Four posts carry the floating shell of a robotic mower. Each has a stud that leans and rises out of a plunger's well, and this piece keeps water out of that well. Heights are from the lid's surface, on the post's axis.

- Fixed end: a collar 26 mm across from 3 to 6 mm, under a rim 28 mm across that tapers from 6.5 mm up and ends at 7.5 mm, 26.6 mm across.
- Moving end: the stud's flange, 20 mm across, from 24 to 26 mm.
- Inside stands a spring 17 mm across that reaches up to the flange.
- The stud leans 19° any way about a point at 14 mm, and rises 8 mm.
- Resistance to the full rise: under 6 N, or lifting is sensed late.
- The plunger pumps air, which must get in and out.
- It is fitted by hand and has to stay on without clamps.
- Rain, sun, frost, grass juice. 60,000 a year.

A seal that both leans and stretches with little force has to be a thin bellows. EPDM stands weather and frost. It is pressed between two side halves and stripped off a mandrel.

The wall is 1 mm, with three folds about 37 mm across outside. Inside they are nearly 4 mm clear of the spring while the stud is upright. By estimate the full 8 mm takes under 5 N, which is still to be tested.

Both ends hold by their own stretch. The lower bead is moulded at 24.7 mm for the 26 mm collar, 5 % small, and fills the height under the rim, so a pull can't slide it off. The upper cuff is 5 % small on the flange as well, and lips above and below grip its edges.

A 1.5 mm hole through the wall under the lowest fold lets the well breathe. It faces sideways there, sheltered from falling rain.

CAD program (CadQuery, mm):

```python
"""Post boot. A bead holds it under the cap's rim, and two lips round the stud's flange; it breathes through a hole under its lowest fold."""

import cadquery as cq

WALL = 3
STUD_FLANGE = 24
STUD_FLANGE_D = 20
STUD_FLANGE_T = 2
CAP_COLLAR = 26
CAP_D = 33
CAP_RIM_Z = 6
BOOT_T, BOOT_SIZE, BOOT_BORE = 1, 0.95, 27.2  # its cuffs are stretched onto cap and stud, and its bore over the rim
BOOT_CUFF_T, BOOT_LIPS, BOOT_VENT = 1.4, (8.7, 7.5), (1.5, 7.3)  # the lips' radii under and over the stud's flange; the vent's diameter and height
BOOT = (((BOOT_BORE + BOOT_T) / 2, 9), (19.5, 11), (11.5, 14), (19, 17), (11.5, 20), (19, 23.5), (10.2, 26.6))


def beside(line, reach):
    """Corners of an open line of (x, y), moved to its left by reach."""
    points = [cq.Vector(x, y, 0) for x, y in line]
    ways = [(b - a).normalized() for a, b in zip(points, points[1:])]
    moved = []
    for p, a, b in zip(points, ways[:1] + ways, ways + ways[-1:]):
        scale = reach / (1 + a.dot(b))
        moved.append((p.x - (a.y + b.y) * scale, p.y + (a.x + b.x) * scale))
    return moved


def among(corners):
    """A test for the vertices that lie on the corners."""
    return lambda v: any(abs(v.X - x) < 1e-4 and abs(v.Y - y) < 1e-4 for x, y in corners)


low, bead, seat, (under, over), (vent, level) = BOOT[0][0], BOOT_SIZE * CAP_COLLAR / 2, BOOT_SIZE * STUD_FLANGE_D / 2, BOOT_LIPS, BOOT_VENT
z, top, back = STUD_FLANGE, STUD_FLANGE + STUD_FLANGE_T, seat + BOOT_CUFF_T

# the folds turn right and left by turns, so the outsides of the bends alternate between the wall's two sides
line = [(low, CAP_RIM_Z), *BOOT]
left, right = beside(line, BOOT_T / 2), beside(line, -BOOT_T / 2)
outsides = left[1:-1:2] + right[2:-1:2]
insides = left[2:-1:2] + right[1:-1:2]
folds = (
    cq.Sketch()
    .polygon(left + right[::-1] + left[:1])
    .vertices()
    .filter(among(outsides))
    .fillet(0.8 + BOOT_T / 2)
    .reset()
    .vertices()
    .filter(among(insides))
    .fillet(0.8 - BOOT_T / 2)
    .reset()
)

boot = cq.Workplane("XZ").placeSketch(folds).revolve(360, (0, 0, 0), (0, 1, 0))

rim_bead = (
    cq.Workplane("XZ")
    .moveTo(bead, WALL)
    .rect(low + BOOT_T / 2 - bead, CAP_RIM_Z - WALL, centered=False)
    .revolve(360, (0, 0, 0), (0, 1, 0))
)

stud_cuff = (
    cq.Workplane("XZ")
    .polyline([
        (over, top), (seat, top), (seat, z), (under, z), (under, z - 0.4), (seat, z - 1.2),
        (back, z - 1.2), (back, top + BOOT_CUFF_T), (over, top + BOOT_CUFF_T),
    ])
    .close()
    .revolve(360, (0, 0, 0), (0, 1, 0))
)

vent_hole = cq.Workplane("YZ", origin=(low - 1, 0, level)).circle(vent / 2).extrude(CAP_D - (low - 1))

result = boot.union(rim_bead).union(stud_cuff).cut(vent_hole)
```
